Fingers turn a laboratory stopcock by this piece, which also shows from a distance which way the valve's passage lies. It sits in a 7 mm cross hole through the plug's round PTFE head, 16 mm in diameter; with the head's axis as datum it must reach out equally on both sides. Turning takes up to 0.3 N m, and no finger should have to push with more than 10 N. It must stay in place without loose parts through repeated steam at 121 °C, and 4,500 are needed a year.

A plain round bar does both jobs: it is a lever, and it points. I turn it from PTFE, the same material as the head, so both grow alike in steam and heat alone doesn't loosen the fit. The bar is 7.08 mm across in a 7 mm hole, and this 0.08 mm press holds it without a pin when new. But PTFE creeps under a standing squeeze, and faster at 121 °C, so the grip fades with steaming. Whether enough of it stays is still open: before the 4,500 are made, steamed samples must withstand a 10 N push on the bar's end. If the bar slides, its ends must be left about 0.3 mm thicker than the 16 mm within the head, so that shoulders hold it.

Its length of 45 mm leaves 14.5 mm on each side of the head. Fingers 4 mm from the ends push 37 mm apart, so 300 N mm needs about 8 N from each. At the head's surface that bends the bar with 8 × 10.5 = 84 N mm; over a section modulus of 35 mm³ this is 2.4 MPa, low enough even for soft PTFE.

Both ends are rounded at 3 mm, which is kind to the fingers and leads the bar into its hole.

CAD program (OpenSCAD, mm):

```openscad
// Handle bar.

$fn = 96;

BAR_HOLE = 7;
BAR_PRESS = 0.08;
BAR_L = 45;
BAR_ROUND = 3;

bar_d = BAR_HOLE + BAR_PRESS;

module bar() {
    rotate_extrude()
        intersection() {
            offset(r = BAR_ROUND) offset(delta = -BAR_ROUND)
                square([bar_d, BAR_L], center = true);
            translate([0, -BAR_L])
                square([bar_d, 2 * BAR_L]);
        }
}

bar();
```
